An engraver's nose presses on the work through a coil spring around the lift screw. The operator needs to set that pressure by hand, without tools.

- The spring's upper end bears on this part. Spring: 31.5 mm outside, 28.5 mm inside.
- The part sits on a brass sleeve with an external M27 x 1 thread, 16 mm long, on the same axis.
- Setting range: 6 mm along the sleeve.
- Axial load: 5 to 14 N.
- A flat wall stands 19 mm from the axis; the front is open to the fingers once a cover is off.
- The setting must stay put while the head moves and vibrates.
- Dry, with some fine chips.
- One per machine, 200 a year.

A threaded ring does the whole job: turning it moves the spring's seat 1 mm a turn, fine enough to set pressure by feel.

The outside is 34 mm. That covers the 31.5 mm spring and leaves 2 mm to the wall behind. The height is 7 mm, so the ring and its 6 mm of travel take 13 of the sleeve's 16 mm and the thread always stays fully engaged. Seven turns of thread are ample for 14 N. The spring's push keeps the thread loaded on one flank, and this friction holds the setting.

It is turned from 6061 bar in one set-up: bore, M27 x 1 thread, knurl for the fingers and 0.5 mm chamfers. Anodising keeps the grip from wearing.

The part in CadQuery (millimetres):

```python
"""Spring adjuster. Knurled; M27 x 1"""

import cadquery as cq

SLEEVE_THREAD = 27
ADJUSTER_D, ADJUSTER_H = 34, 7

ring = (
    cq.Workplane("XY")
    .circle(ADJUSTER_D / 2)
    .extrude(ADJUSTER_H)
    .edges("%CIRCLE")
    .chamfer(0.5)
    .faces(">Z")
    .workplane()
    .hole(SLEEVE_THREAD)
)

result = ring
```
